In an outrunner motor the magnets spin outside the coils, and this ring carries them and closes their magnetic circuit. Heights are from the motor's mounting face. Fourteen arc magnets of 0.35 g, each spanning 21 degrees, must stand evenly from 7.8 to 14.8 mm, with their backs at 30.86 mm diameter and their faces at 28.5. They are bonded in, alternately north and south, and pull at each other until the glue sets.

Above them an aluminium crown presses in with a spigot of 31.07 mm diameter, from 14.8 to 17.6 mm, and a shoulder on top of that. The joint carries 0.29 N·m. Unloaded, the motor reaches 28,900 rpm at 22.2 V, and 32,800 rpm at the 25.2 V of a full battery. It is open to damp air. 4,000 a year.

The ring must conduct flux, so it is mild steel, turned from tube and painted against rust. Aluminium would be lighter but would leave the magnets without a return path.

To place the magnets I broach fourteen grooves at 30.9 mm diameter, each 21.5 degrees wide. That leaves 0.02 mm behind each magnet for glue. The ribs between them reach in to 30.2 mm and keep neighbours apart while the glue cures. The ribs stop at 14.5 mm, and above them a plain 31 mm bore takes the spigot with 0.07 mm of press; the magnets slide up until they meet its end.

At 32,800 rpm each magnet pushes outward with 61 N. All fourteen put 136 N of tension into the 10 mm² or so of steel behind them, 14 MPa, and the ring's own mass adds 24 MPa, which is little for this steel; the press fit stresses it more. The outside is slightly barrelled, 34 mm at its widest, so the steel is thickest behind the magnets and thins toward both ends.

The model, in build123d:

```python
"""Flux ring."""

from build123d import *

MAGNETS = 14
GROOVE_D, GROOVE_ARC, RIB_D, RIB_TOP = 30.9, 21.5, 30.2, 14.5  # a groove in the flux ring for each magnet
RING_D, RING_BORE, RING_Z, RING_TOP, RING_LIP_D, RING_SKIRT_D = 34, 31, 7.2, 17.6, 32.7, 33.2
RING_BELLY = RING_Z + 4.2


def magnet_grooves():
    """What the broach leaves open: the bore between the ribs, and a groove for each magnet."""
    on = lambda d, angle: Vector(d / 2, 0).rotate(Axis.Z, angle)
    with BuildSketch(mode=Mode.PRIVATE) as opening:
        Circle(RIB_D / 2)
        with BuildLine() as groove:
            ThreePointArc(on(GROOVE_D, -GROOVE_ARC / 2), on(GROOVE_D, 0), on(GROOVE_D, GROOVE_ARC / 2))
            Polyline(on(GROOVE_D, GROOVE_ARC / 2), (0, 0), on(GROOVE_D, -GROOVE_ARC / 2))
        make_face()
        with PolarLocations(0, MAGNETS):
            add(Face(groove.wire()))
    return opening.sketch


with BuildPart() as ring:
    with BuildSketch(Plane.XZ):
        with BuildLine():
            Polyline((RING_LIP_D / 2, RING_TOP), (RING_BORE / 2 + 0.2, RING_TOP), (RING_BORE / 2, RING_TOP - 0.2), (RING_BORE / 2, RIB_TOP), (RIB_D / 2, RIB_TOP), (RIB_D / 2, RING_Z),
                     (RING_SKIRT_D / 2, RING_Z))
            ThreePointArc((RING_SKIRT_D / 2, RING_Z), (RING_D / 2, RING_BELLY), (RING_LIP_D / 2, RING_TOP))
        make_face()
    revolve(axis=Axis.Z)
    extrude(magnet_grooves(), amount=RING_TOP, mode=Mode.SUBTRACT)

result = ring.part
```
